On a corn sheller, a compression spring round an M8 bolt presses a hinged plate shut. Your part sits between the spring's rear end and the wing nut that sets it. Take the face under the spring as zero.

The spring is 26 mm outside and 20 mm inside, of 3 mm wire with eight coils in all, and 55 mm long as set. Its other end stands on a flat lug with a 12 by 10 mm slot for the bolt. As the plate opens, the lug comes nearer and tilts to the bolt, by 18° with the largest ear, so the coils lean. With the largest ear the spring is 35 mm long on its axis and pushes with about 320 N. The plate must get that far, but must be stopped before the coils close. The spring has to stay centred. Damp barns, 4,000 a year.

Eight coils of 3 mm wire close at 24 mm, and the largest ear needs 35 mm, so the stop belongs between the two. A stem 32 mm long does it: with the lug tilted 18°, the stem's edge touches when the spring is about 34 mm long on its axis.

The same stem centres the spring. It is 18 mm across, 1 mm clear of the coils all round. Over its last 16 mm it tapers to 14 mm, so that leaning coils slide along it and do not catch on its end. That end is still wider than the lug's slot, so it cannot enter.

A flange, 28 mm across and 2.5 mm thick, carries the whole width of the spring. The 8.5 mm bore slides freely on the bolt.

The part is round throughout, so it is turned and drilled from free-cutting steel bar, then zinc plated against the damp.

The part in FreeCAD (millimetres):

```python
"""Spring cap. The spring bears on it at z = 0."""

import FreeCAD as App
import Part
from FreeCAD import Vector

CAP_D = 28
CAP_T = 2.5
CAP_BORE = 8.5
STEM_D, STEM_L = 18, 32  # the stem centres the spring, and stops the plate before the coils close; the tightest setting still passes a 55 mm ear
STEM_TIP, STEM_TAPER_L = 14, 16  # its tapered end leads the leaning coils on

cap = Part.makeCylinder(CAP_D / 2, CAP_T)
stem = Part.makeCylinder(STEM_D / 2, STEM_L - STEM_TAPER_L, Vector(0, 0, STEM_TAPER_L - STEM_L))
tip = Part.makeCone(STEM_TIP / 2, STEM_D / 2, STEM_TAPER_L, Vector(0, 0, -STEM_L))
bore = Part.makeCylinder(CAP_BORE / 2, STEM_L + CAP_T + 2, Vector(0, 0, -STEM_L - 1))

result = cap.multiFuse([stem, tip]).cut(bore).removeSplitter()
Part.show(result)
```
